A plastic spray tank stands on an aluminium base plate on a trailer. Straps hold it down; this part stops it sliding sideways, one on each side. Measure up from the base plate and out from the tank's centreline.

- The tank is rotationally moulded from polyethylene. Its foot is straight for 720 mm, with its side at 162 mm and its lower edge rounded to 12 mm. At 57 mm up, the tank widens over it.
- Two straps run down outside, with their inner faces at 166 mm.
- The tank must lift straight out once the straps are off.
- Full tank: 90 kg. On a 13 degree side slope it pushes with 200 N; allow 600 N in ruts, as high as the part reaches.
- Spray liquid and rain.
- 60 a year.

The brief leaves only 4 mm between tank and strap, so the side is a flat upright strip, 3 mm thick. It is laser-cut from 5052 and welded along its foot to the base plate, which is aluminium too. The 3 mm bead lies on the tank's side, under the tank's rounded edge; outside, it would be in the straps' way.

In those 4 mm the strip would have half a millimetre free on either face, which is too little for this tank. Rotational moulding holds about 1%, so the foot's side may lie 1.6 mm further out, and the tank would then jam or not go in. The strips are therefore welded on with their inner faces at 164 mm, which leaves 2 mm free beside the tank, and 0.4 mm beside the largest. The bead draws them towards the tank, so they are bent back until a 328 mm gauge drops in between.

Their outer faces then lie at 167 mm, 1 mm past the brief's place for the straps. The straps' designer is asked to move both sides of each strap out by 1.5 mm, to 167.5 mm at their inner faces, and the bolts with them; the designers of the base plate and the trailer are asked to move the bolts' holes and nuts by as much. That leaves half a millimetre between strip and strap.

It is 720 mm long, the whole straight part of the tank's foot, and 56 mm high, so it ends 1 mm below the point where the tank widens. The tank's weight therefore stays on the base plate.

Pushed at its top edge with 600 N, the strip sees 600 x 56 = 34 N m at its foot. Over 720 x 3 mm that is 31 MPa.

Eight slots, 48 x 14 mm, lie in the upper half. The 31 mm beneath them stays whole, where the bending is greatest. The top corners are rounded to 12 mm for hands and tank.

The part in CadQuery (millimetres):

```python
"""Cradle side.

The base plate's top is at z = -66. The strip is drawn from y = 0 to y = -3, not at its distance from the tank's centreline.
"""

import cadquery as cq

SKIN_T = 3
BED_Z = -108
FRAME = 35
BED_TOP = BED_Z + FRAME
MESH_T = 2
SKID_T = 5
SKID_Z = BED_TOP + MESH_T + SKID_T
TANK_X0 = -2300
TANK_TAPER = -1580
TANK_WAIST = -6
CRADLE_SLOT_XS = range(-2260, -1600, 92)


def make_cradle_side():
    cradle = (
        cq.Workplane("XZ")
        .polyline([(TANK_X0, SKID_Z), (TANK_TAPER, SKID_Z), (TANK_TAPER, TANK_WAIST - 4), (TANK_X0, TANK_WAIST - 4)])
        .close()
        .extrude(SKIN_T)
        .edges("|Y")
        .edges(">Z")
        .fillet(12)
    )
    slots = (
        cq.Workplane("XZ")
        .pushPoints([(x, -28) for x in CRADLE_SLOT_XS])
        .slot2D(48, 14)
        .extrude(SKIN_T)
    )
    return cradle.cut(slots)


result = make_cradle_side()
```
